A dark trim strip lies across the orange top of a warehouse robot, one at each end of the body.

What it has to fit, measured from the robot's centre along its length:
- the top is flat from 400 to 438 mm, over at least 160 mm across; beyond that its sides slope away;
- the edge of the load plate rests over the 400 mm line, and the plate's corners sweep over the whole strip, 14 mm above the top when lowered;
- the cover underneath is moulded ABS, and its inside can't be reached once it is on.

No load, apart from hands, rags and cleaning water. It must not catch on a sleeve or lift at the edges. 2,000 a year.

The strip carries nothing and can't be fastened from behind, so it is a thin flat piece bonded to the cover. ABS sheet of 1 mm, the same plastic as the cover, moves with it in heat and cold. Its low edge offers little to catch a sleeve, and it leaves 13 mm under the turning plate. A steel-rule die cuts the outline and openings in one stroke; a mould would bring nothing to a flat shape.

It is 10 mm wide and 150 mm long, which fits the visible flat between plate and slope with room on both sides. Two windows of 4.5 x 65 mm let the cover's orange show through. They leave rims of 2.75 mm along the sides, 5 mm at the ends and a 10 mm bridge in the middle, all of which are bonded. All corners have a 1.5 mm radius, so no sharp point starts to peel.

The model, in OpenSCAD:

```openscad
// Shoulder insert, drawn about its own middle, which lies 430 mm from the robot's centre; y runs across the robot and z = 0 is the bonded face.

$fn = 96;

insert_size = [10, 150, 1];
insert_window = [4.5, [5, 70]];
corner_radius = 1.5;
sides = [-1, 1];
eps = 0.01;

module rounded(size, radius) {
    offset(r = radius)
        square([size[0] - 2 * radius, size[1] - 2 * radius], center = true);
}

module window() {
    ys = insert_window[1];
    translate([0, (ys[0] + ys[1]) / 2])
        rounded([insert_window[0], ys[1] - ys[0]], corner_radius);
}

difference() {
    linear_extrude(height = insert_size[2])
        rounded([insert_size[0], insert_size[1]], corner_radius);

    for (s = sides)
        translate([0, 0, -eps])
            linear_extrude(height = insert_size[2] + 2 * eps)
                scale([1, s])
                    window();
}
```
